This is the outer half of a toy puppy's left front leg: the visible thigh, shin and paw. The inner half carries it on the body. Datum is the floor under the waist; x runs to the tail, z up, y outward from the middle plane.

The halves meet at y 27.5. Between them, a wheel 18 mm across and 12 mm wide turns on a steel axle, 2 × 18 mm, at x −49.5, z 9, centred on the seam. The inner half has seats for 2.3 × 8 screws, 1.8 mm thick under the head, ending at y 27 inside collars, 5 mm in bore and 7.4 mm outside, that reach y 28: one at x −40, z 45 and one at x −37, z 56. It also has holes 2.1 mm across and 3.2 mm deep at x −45, z 28 and x −61.5, z 13.

A child may pull the paw outward with 70 N at z 11. It also falls 850 mm. Keep the paw 1.5 mm off the floor and inside y 55. We build 100,000 a year.

ABS takes the falls and gives a good visible surface, and 100,000 a year pays for an injection mould. The half is parted on its seam, so bosses, pegs and the axle's socket all draw sideways and need no slides.

The 70 N pull decides how it is held. The two screws sit only 11 mm apart in height, far above the paw. Alone, the lower one would see 70 × 45/11, about 290 N. So two pegs, 2 mm across and 3 mm long, stand at shin and paw, close to the load, and are cemented along with the seam. The screws bite 6.2 mm into 4.8 mm bosses.

Walls are 1.9 mm at the sides and 1.7 mm at the sole. The axle sits in a 2.1 mm blind socket, whose boss leaves the wheel 0.3 mm of side play. The sole starts 3.9 mm off the floor beside the wheel and rises at 16° all round, so its edges stay clear when the toy rocks.

CAD program (FreeCAD, mm):

```python
"""Front left outer leg. It lies at negative y: the brief's y, outward, is -y here. x and z are as in the brief."""

import math
import FreeCAD as App
import Part
from FreeCAD import Vector

WALL = 1.8
DRAFT = 1
LEAST_DRAFT = 0.8
PLAY = 0.1
SCREW_D, SCREW_L, PILOT_D = 2.3, 8, 1.8  # tapping screw 2.3 x 8
BOSS_D = 4.8
PEG_D = 2
PEG_L = 3
FRONT_BULGES = (((33, -42, -42, 0, 0), (42, -50.5, -29.5, 4.5, 8.5), (55, -49, -26.5, 4.1, 8.7), (65.5, -36, -36, 0, 0)),
                ((13, -47, -47, 0, 0), (23, -56, -35.5, 9, 9.5), (32, -53, -36, 7.3, 8), (41, -43, -43, 0, 0)),
                ((4.5, -63.5, -35.5, 11, 10.5), (11, -65, -33.5, 12.6, 12), (20, -61.5, -35.5, 10.6, 9.8), (26.5, -47, -47, 0, 0)))
SEAM_Z = 56
TRACK = 55
WHEEL_D = 18
WHEEL_W = 12
SOLE_Z = 2
AXLE_D = 2
AXLE_L = 18
FRONT_LEG = dict(bulges=FRONT_BULGES, hip=-37, wheel=-49.5, screw=(-40, 45), pegs=((-45, 28), (-61.5, 13)))
SOLE_RISE = 16
SOLE_R = 3
FULLNESS = 2.1
OUTWARD = Vector(0, 1, 0)


def smooth(knots, table, x):
    """The row at x, on smooth curves through the table's rows."""
    steps = [b - a for a, b in zip(knots, knots[1:])]
    k = sum(knot <= x for knot in knots[1:-1])
    t, h, row = (x - knots[k]) / steps[k], steps[k], []
    for column in zip(*table):
        rates = [(b - a) / s for a, b, s in zip(column, column[1:], steps)]
        inner = [(p * v + q * u) / (u + v) for p, q, u, v in zip(rates, rates[1:], steps, steps[1:])]
        slopes = [2 * rates[0] - inner[0], *inner, 2 * rates[-1] - inner[-1]]
        row.append((1 - t) ** 2 * ((1 + 2 * t) * column[k] + t * h * slopes[k]) + t * t * ((3 - 2 * t) * column[k + 1] + (t - 1) * h * slopes[k + 1]))
    return row


def section_at(rows, z):
    """Middle, half width, and heights above and below the seam. Sizes run on as squares, so that a row of no size ends in a dome."""
    full = [r for r in rows if r[4] > r[3]]
    table = []
    for row in rows:
        _, x0, x1, y0, y1 = row
        near = min(full, key=lambda r: abs(r[0] - row[0]))
        table.append(((x0 + x1) / 2, (x1 - x0) ** 2 / 4, (y1 - y0) ** 2, near[4] / (near[4] - near[3])))
    x, width, height, share = smooth([r[0] for r in rows], table, z)
    return x, math.sqrt(width), math.sqrt(height) * share, math.sqrt(height) * (1 - share)


def skin_point(z, section, angle):
    x, half, above, below = section
    c, s = math.cos(angle), math.sin(angle)
    high = above if s > 0 else below
    r = (abs(c) ** FULLNESS + abs(s) ** FULLNESS) ** (-1 / FULLNESS)
    return Vector(x + half * r * c, TRACK / 2 + high * r * s, z)


def skin(rows, count=11, around=20):
    """The solid lofted through rows. A lower end that is no dome runs on a little, to be cut."""
    domed = rows[0][4] == rows[0][3]
    z0, z1 = rows[0][0] - (0 if domed else 1.5), rows[-1][0]
    a0 = 0 if domed else 1.1
    b0, b1 = a0 + (0.08 if domed else 0), math.pi - 0.08
    wires = []
    for k in range(count):
        turn = b0 + (b1 - b0) * k / (count - 1)
        z = z0 + (z1 - z0) * (math.cos(a0) - math.cos(turn)) / (math.cos(a0) + 1)
        section = section_at(rows, z)
        points = [skin_point(z, section, 2 * math.pi * j / around - math.pi / 2) for j in range(around)]
        curve = Part.BSplineCurve()
        curve.interpolate(Points=points, PeriodicFlag=True, Parameters=[float(j) for j in range(around + 1)])
        wires.append(Part.Wire([curve.toShape()]))
    return Part.makeLoft(wires, True, False, False, 8)


def slope(degrees):
    return math.tan(math.radians(degrees))


def rod(base, d, length, draft):
    """A round of diameter d at its base, which widens outward by its draft."""
    return Part.makeCone(d / 2, d / 2 + length * slope(draft), length, base, OUTWARD)


def turned(profile, base, axis):
    """A profile of (radius, height) revolved about the axis through base."""
    points = [base + Vector(radius, 0, 0) + axis * height for radius, height in profile]
    return Part.Face(Part.makePolygon(points + points[:1])).revolve(base, axis, 360)


def boss(base, length):
    return rod(base, BOSS_D, length, LEAST_DRAFT)


def pilot(base, grip=WALL):
    depth = SCREW_L - grip + 0.7
    taper = depth / 2 * slope(LEAST_DRAFT)
    return turned([(0, 0.1), (SCREW_D / 2 + 0.1, 0.1), (PILOT_D / 2 + taper, -0.3), (PILOT_D / 2 - taper, -depth), (0, -depth)], base, -OUTWARD)


def bulge(rows, inset):
    """Thigh, shin or paw; with inset, the room in it."""
    full = []
    for k, (z, x0, x1, deep, proud) in enumerate(rows):
        side, end = (inset * 1.08, 0) if x1 > x0 else (0, -inset if k else inset)
        full.append((z + end, x0 + side, x1 - side, side - deep, proud - side))
    return skin(full)


def leg_body(leg, inset=0):
    """Three bulges on a sole that rises from the wheel like a flat cone."""
    sole, rise = SOLE_Z + inset, 20 * slope(SOLE_RISE)
    thigh, shin, paw = [bulge(rows, inset) for rows in leg["bulges"]]
    body = thigh.fuse(shin).fuse(paw).removeSplitter()
    body = body.cut(turned([(0, sole), (20, sole + rise), (20, -5), (0, -5)], Vector(leg["wheel"], TRACK / 2, 0), Vector(0, 0, 1)))
    cone = [face for face in body.Faces if isinstance(face.Surface, Part.Cone)][0]
    rim = [edge for edge in cone.OuterWire.Edges
           if not edge.Degenerated and edge.Length > 1 and not isinstance(edge.Curve, Part.Line)]
    return body.makeFillet(SOLE_R - inset, rim)


def leg_point(x, z, y=0):
    return Vector(x, TRACK / 2 + y, z)


def wheel_room(leg):
    """Wider at the rim than between the axle's bosses."""
    hub, rim, side = BOSS_D / 2 + 0.5, WHEEL_D / 2 + 0.6, WHEEL_W / 2
    return turned([(0, side + 0.3), (hub, side + 0.3), (hub + 0.3, side + 0.7), (rim, side + 0.7), (rim + 0.4, -1), (0, -1)], leg_point(leg["wheel"], WHEEL_D / 2), OUTWARD)


def leg_screw_points(leg):
    """One screw closes the thigh; the other, in the hip's peg, makes both halves carry a side load"""
    return [leg_point(x, z, -0.5) for x, z in (leg["screw"], (leg["hip"], SEAM_Z))]


def outer_half(leg):
    """The outer half, which has the pegs. Seam and pegs are cemented"""
    axle, screws = leg_point(leg["wheel"], WHEEL_D / 2), leg_screw_points(leg)
    pegs = [leg_point(x, z) for x, z in leg["pegs"]]
    boss_end = WHEEL_W / 2 + 0.3

    room = leg_body(leg, WALL).cut([
        rod(axle + OUTWARD * boss_end, BOSS_D, 14 - boss_end, DRAFT),
        *[rod(p, PEG_D + 2, 14, DRAFT) for p in pegs],
        *[boss(p, 12) for p in screws]])

    half = leg_body(leg).common(Part.makeBox(70, 30, 90, Vector(-85, TRACK / 2, -5)))
    half = half.cut(room)
    axle_hole = turned([(0, WHEEL_W / 2), (AXLE_D / 2 + 0.4, WHEEL_W / 2), ((AXLE_D + PLAY) / 2, WHEEL_W / 2 + 0.7), ((AXLE_D + PLAY) / 2, AXLE_L / 2 + 0.2), (0, AXLE_L / 2 + 0.2)], axle, OUTWARD)
    half = half.cut(wheel_room(leg)).cut(axle_hole)
    half = half.fuse([
        *[boss(p, 0.5) for p in screws],
        *[turned([(0, 0), (PEG_D / 2, 0), (PEG_D / 2, 0.3 - PEG_L), (PEG_D / 2 - 0.3, -PEG_L), (0, -PEG_L)], p, OUTWARD) for p in pegs]])
    return half.cut([pilot(p) for p in screws]).removeSplitter()


result = outer_half(FRONT_LEG).mirror(Vector(0, 0, 0), Vector(0, 1, 0))
Part.show(result)
```
